- Low-voltage winding for one leg of a three-phase, 60 Hz dry transformer: 120 V and 208 A, at 4 V a turn.
- It goes round a paper tube, 91 x 136.7 mm outside, with 5 mm corners.
- Support blocks bear on the coil at heights of 0 and 276 mm. Keep 10 mm at each end for insulation.
- Two upright aluminium bars, 30 mm wide, join its first and last turns at the front.
- A second winding goes over it. Neighbouring coils limit this one to 148 mm wide; anything less widens the air channel between coils. Front and rear are freer.
- Cooling is by natural draught. Spacers 9.5 mm deep can hold air ducts open. The winding may average 190 °C (40 °C air + 150 K).
- A short circuit pushes it endways with an estimated 4 kN.
- Three go in each transformer, 6,000 a year.

120 V at 4 V a turn takes 30 turns. I wind them in one run from aluminium sheet as high as the end insulation allows, 276 - 2 x 10 = 256 mm. At 0.56 mm thick it carries 208 A / 143 mm² = 1.45 A/mm². With one turn to a layer, touching layers differ by only 4 V, so thin paper between them is enough. Aluminium also welds directly to the two bars.

The turns form two halves of 15, each 10 mm thick with its paper. At front and rear the first half stands 9.5 mm off the tube and the second 9.5 mm off the first, so air reaches both. At the sides everything lies tight, which keeps the winding 131 mm wide. The same two ducts at the sides would add 4 x 9.5 mm and make it 169 mm, too wide for the 148 mm available.

CAD program (build123d, mm):

```python
"""Secondary winding. One unbroken sheet, wound in one run; the sticks of its middle ducts are laid in after 15 turns.
Origin: on the leg's axis, level with the sheet's lower edge, which is 10 above the coil's lower end (height 0, where the lower blocks bear)."""

from itertools import pairwise
from math import acos, atan2, degrees, hypot, sqrt
from build123d import *

LEG_W = 85
STACK = 120
WINDOW_H = 332
LAMINATE = 3.18  # 1/8 in glass polyester
YOKE_GAP = 2  # over the upper blocks: the yoke seats on the legs, and the tie rods draw the clamps down to the coils
BLOCK_H = 27
COIL_H = WINDOW_H - YOKE_GAP - 2 * BLOCK_H
END_MARGIN = 10  # collars beyond the conductor: 19 of creepage from primary to secondary
WINDING_H = COIL_H - 2 * END_MARGIN
BAR_T = 6.35
DUCT = BAR_T + LAMINATE
WEDGE_T = 6.35
TUBE_PLAY = 1
TUBE_R = 3
TUBE_STICK_D, CORNER_STICK_D = DUCT, 11.11  # 3/8 and 7/16 in
LAYERS = [
    ("tube", 2, None),
    ("inner secondary", 10, TUBE_STICK_D),  # turns 1 to 15 of the sheet
    ("outer secondary", 10, CORNER_STICK_D),  # turns 16 to 30
    ("barrier", 1.5, CORNER_STICK_D),
    ("inner primary", 11, None),  # turns 1 to 66 of the wire, in two layers
    ("outer primary", 11, CORNER_STICK_D),  # turns 67 to 126, in two more
    ("band", 0.5, None),  # glass tape, half lapped, over all the turns and onto both collars
]


def coil_build():
    """The rounds (x, y, radius) over which each layer lies in one quarter of the coil, from its side to its front: inside and outside."""
    rounds, inside, outside = [(LEG_W / 2 + TUBE_PLAY - TUBE_R, STACK / 2 + WEDGE_T - TUBE_R, TUBE_R)], {}, {}
    for layer, build, stick in LAYERS:
        if stick:
            x, y, r = rounds[-1]
            rounds = [*rounds, (x + sqrt((stick - DUCT) * (2 * r + DUCT)), y + r + DUCT - stick / 2, stick / 2)]
        inside[layer] = rounds
        outside[layer] = rounds = [(x, y, r + build) for x, y, r in rounds]
    return inside, outside


INNER_ROUNDS, OUTER_ROUNDS = coil_build()


def taut_outline(rounds):
    """What a turn encloses that is pulled tight over rounds: an arc on each, and straight from one to the next."""
    leaves = [degrees(atan2(v - y, u - x) - acos((r - s) / hypot(u - x, v - y))) for (x, y, r), (u, v, s) in pairwise(rounds)]
    with BuildSketch(mode=Mode.PRIVATE) as outline:
        with BuildLine():
            arcs = [CenterArc((x, y), r, start, end - start) for (x, y, r), (start, end) in zip(rounds, pairwise([0, *leaves, 90]))]
            for arc, following in pairwise(arcs):
                Line(arc @ 1, following @ 0)
            side, front = arcs[0] @ 0, arcs[-1] @ 1
            mirror(about=Plane.YZ)
            Line(front, (-front.X, front.Y))
            mirror(about=Plane.XZ)
            for x in (-side.X, side.X):
                Line((x, -side.Y), (x, side.Y))
        make_face()
    return outline.sketch


def coil_layer(layer, height):
    """Tight on the layer below along its sides, lifted off it by the sticks at front and back."""
    with BuildPart() as ring:
        with BuildSketch():
            add(taut_outline(OUTER_ROUNDS[layer]))
            add(taut_outline(INNER_ROUNDS[layer]), mode=Mode.SUBTRACT)
        extrude(amount=height)
    return ring.part


halves = [coil_layer(layer, WINDING_H) for layer in ("inner secondary", "outer secondary")]
with BuildPart() as winding:
    add(halves)

result = winding.part
```
